Welded mesh is held on the rear of a door's top and bottom rails by a clamp along each rail; this is that clamp.
- Rail: 492 mm long, 20 mm wide, 1.5 mm wall. Connectors fill its bore for 36 mm at each end. Clamps on the door's sides begin level with the rail's ends.
- Mesh: 1.2 mm wire at 19 mm pitch. One edge wire lies along the rail, 13.5 mm from the rail's inner edge. Twenty-six wires cross behind it, spaced evenly about mid length, and start 1.2 mm off the rail.
- Grip: every crossing wire must be held, and the cut edge covered.
- Load: a 200 N lean on the mesh pulls its edge towards the middle of the door with an estimated 3.2 N per mm.
- Outdoors, within the animals' reach: no sharp corners.
- 1,000 a year. Clamps of the same kind in other lengths bring the total to 10.3 m in each of 500 panels.

The two wire layers give the section its step. A flat 18 mm wide and 2 mm thick bears on the edge wire's stack, 2.4 mm above the rail. Along the inner edge a lip, 1.5 mm wide and 1.2 mm deep, presses the crossing wires down to the rail.

The holes lie 5 mm from the lip's edge, between lip and edge wire. The lip is the nearer, so it gets about two thirds of the clamping force.

Five 3.3 mm holes stand 95 mm apart, a whole five cells, each in the middle of a cell so that no rivet meets a wire. At 3.2 N per mm a rivet takes about 300 N and shears at 500 N. The end holes miss the connectors.

No stock section has this lip, but over 5 km a year pays for a 6063 extrusion. It is sawn to 482 mm, 5 mm short of the side clamps at each end, and drilled in a jig. Its long edges are rounded 0.4 mm. Left as sawn, the ends would have sharp edges and corners that the animals can reach in the 5 mm gaps, which the brief rules out. So the edges and corners of both ends are filed round to 0.3 mm, and the rounding runs on round the corners into that of the long edges. The outermost wires cross 3.5 mm in from the ends, so the lip still holds them.

CAD program (OpenSCAD, mm):

```openscad
// Door strip.

$fn = 96;

TUBE = 20;  // stock square tube, and the depth of every member
HINGE_K = 5.5;  // knuckle diameter
DOOR_LEFT = TUBE + HINGE_K;
PITCH = 19;
WIRE = 1.2;
DOOR_MESH_X = [for (i = [0:27]) DOOR_LEFT + 9.5 + PITCH * i];
STRIP_W = 18;
STRIP_T = 2;
STRIP_R = 0.4;
LIP_W = 1.5;
STRIP_END = 3.5;
STRIP_ROW = 5;
STRIP_TOP = 2 * WIRE + STRIP_T;
RIVET_CELLS = 6;
// each corner, with the angles where its arc starts and ends
STRIP_SECTION = [
    [[0, WIRE], 180, 270],
    [[LIP_W, WIRE], 270, 360],
    [[LIP_W, 2 * WIRE], 180, 90],  // inner corner
    [[STRIP_W, 2 * WIRE], 270, 360],
    [[STRIP_W, STRIP_TOP], 0, 90],
    [[0, STRIP_TOP], 90, 180]
];
RIVET_HOLE = 3.3;
END_R = 0.3;  // filed on the sawn ends; drawn less than STRIP_R, or the end face's corner arcs shrink to points

ARC_STEPS = 12;  // facets in a quarter turn of the small fillets
eps = 0.01;

function strip_length(wires) = wires[len(wires) - 1] - wires[0] + 2 * STRIP_END;

// From the strip's middle: whole cells apart, spread as evenly as that allows.
function strip_holes(wires, clear) =
    let (cells = len(wires) - 2 - 2 * clear, gaps = ceil(cells / RIVET_CELLS))
    [for (i = [0:gaps]) [(round(i * cells / gaps) - cells / 2) * PITCH, STRIP_ROW]];

// The rounded section at x, drawn in by inset.
function strip_ring(x, inset) = [
    for (corner = STRIP_SECTION)
        let (
            from = corner[1],
            to = corner[2],
            mid = (from + to) / 2,
            centre = corner[0] - STRIP_R * sqrt(2) * [cos(mid), sin(mid)],
            r = STRIP_R - inset * sign(to - from)
        )
        for (k = [0:ARC_STEPS])
            let (a = from + (to - from) * k / ARC_STEPS)
            [x, centre[0] + r * cos(a), centre[1] + r * sin(a)]
];

module strip_bar(length) {
    quarter = [for (k = [0:ARC_STEPS]) 90 * k / ARC_STEPS];
    rings = concat(
        [for (a = quarter)
            strip_ring(-length / 2 + END_R * (1 - cos(a)), END_R * (1 - sin(a)))],
        [for (k = [ARC_STEPS:-1:0])
            let (a = quarter[k])
            strip_ring(length / 2 - END_R * (1 - cos(a)), END_R * (1 - sin(a)))]
    );
    n = len(rings[0]);
    last = len(rings) - 1;

    polyhedron(
        points = [for (ring = rings) for (p = ring) p],
        faces = concat(
            [[for (j = [0:n - 1]) j]],
            [[for (j = [n - 1:-1:0]) last * n + j]],
            [for (i = [0:last - 1], j = [0:n - 1])
                [i * n + (j + 1) % n, i * n + j, (i + 1) * n + j]],
            [for (i = [0:last - 1], j = [0:n - 1])
                [i * n + (j + 1) % n, (i + 1) * n + j, (i + 1) * n + (j + 1) % n]]
        ),
        convexity = 4
    );
}

wires = [for (i = [1:len(DOOR_MESH_X) - 2]) DOOR_MESH_X[i]];
clear = 2;
length = strip_length(wires);

module clamp() {
    difference() {
        strip_bar(length);
        for (p = strip_holes(wires, clear))
            translate([p[0], p[1], -eps])
                cylinder(d = RIVET_HOLE, h = STRIP_TOP + 2 * eps);
    }
}

clamp();
```
